A servo motor's shaft ends in a hexagon that service staff turn by hand after taking off this closure. For the rest of its life it keeps water out (IP65).

Requirements, measured from the end face of the boss it closes:

- Boss 36 mm across; M30 x 1.5 thread inside, starting 3.3 mm deep. Above the thread is a smooth seat of 30.8 mm bore.
- Seal: O-ring 27 x 2.
- The shaft's end, 12 mm across, stands 7 mm below the face and turns at up to 3,000 rpm. It must never touch.
- Opened with an ordinary 6 mm hexagon key.
- 10,000 a year.

The part is round and threaded, so it is turned from 6061 bar and its key socket broached.

A head 37.5 mm across and 2.5 mm thick lands on the boss and fixes the depth. Under it a groove of 27.6 mm diameter and 3 mm width holds the O-ring. Between groove and seat there is (30.8 - 27.6) / 2 = 1.6 mm for a 2 mm cord, a squeeze of a fifth. The thread follows, down to 11 mm.

That depth passes the shaft's end, so the underside is hollowed out to 22 mm across. Its ceiling lies 6 mm below the face, 1 mm above the shaft.

The 6 mm socket is 4 mm deep, with 0.7 mm more drilled for the broach's chips. About 2 mm of metal remains between the drill point and the hollow, so the socket stays watertight.

CAD program (build123d, mm):

```python
"""Rear cap. Origin under its head; M30 x 1.5, with the O-ring in the thread's relief."""

import math
from build123d import *

CAP_D, CAP_T = 37.5, 2.5
CAP_THREAD = 30
CAP_L = 11
CAP_HOLLOW_D = 22
CAP_HOLLOW = 5
CAP_GROOVE_D = 27.6
CAP_GROOVE_W = 3
CAP_KEY, CAP_KEY_DEPTH, CAP_CHIP_ROOM = 6, 4, 0.7


def slope(length, angle):
    return length * math.tan(math.radians(angle))


def outline(corners, plane=Plane.XY):
    """A closed outline through (u, v) or (u, v, corner radius)."""
    with BuildSketch(plane) as sketch:
        with BuildLine():
            Polyline(*[c[:2] for c in corners], close=True)
        make_face()
        for u, v, r in [c for c in corners if len(c) == 3]:
            fillet(sketch.vertices().sort_by_distance((u, v, 0))[0], r)
    return sketch.sketch


def section(corners):
    """Half the section of a round body, through (diameter, z) or (diameter, z, corner radius)."""
    return outline([(d / 2, *rest) for d, *rest in corners], Plane.XZ)


def drilled(d, depth, at, way, tap=None):
    """A blind hole with its drill point; tap: (thread, depth)."""
    steps = [(tap[0], 0), tap, (d, tap[1])] if tap else [(d, 0)]
    with BuildPart() as hole:
        revolve(section([(0, 0), *steps, (d, depth), (0, depth + slope(d / 2, 31))]), Axis.Z)
    return Plane(at, z_dir=way) * hole.part


with BuildPart() as cap:
    revolve(section([(0, CAP_T), (CAP_D - 1, CAP_T), (CAP_D, CAP_T - 0.5), (CAP_D, 0.3), (CAP_D - 0.6, 0), (CAP_GROOVE_D, 0), (CAP_GROOVE_D, -CAP_GROOVE_W),
        (CAP_THREAD, -CAP_GROOVE_W), (CAP_THREAD, 1 - CAP_L), (CAP_THREAD - 2, -CAP_L), (CAP_HOLLOW_D, -CAP_L), (CAP_HOLLOW_D, CAP_HOLLOW - CAP_L),
        (0, CAP_HOLLOW - CAP_L)]), Axis.Z)
    with BuildSketch(Plane.XY.offset(CAP_T)):
        RegularPolygon(CAP_KEY / 2, 6, major_radius=False)
    extrude(amount=-CAP_KEY_DEPTH, mode=Mode.SUBTRACT)
    add(drilled(CAP_KEY, CAP_KEY_DEPTH + CAP_CHIP_ROOM, (0, 0, CAP_T), (0, 0, -1)), mode=Mode.SUBTRACT)

result = cap.part
```
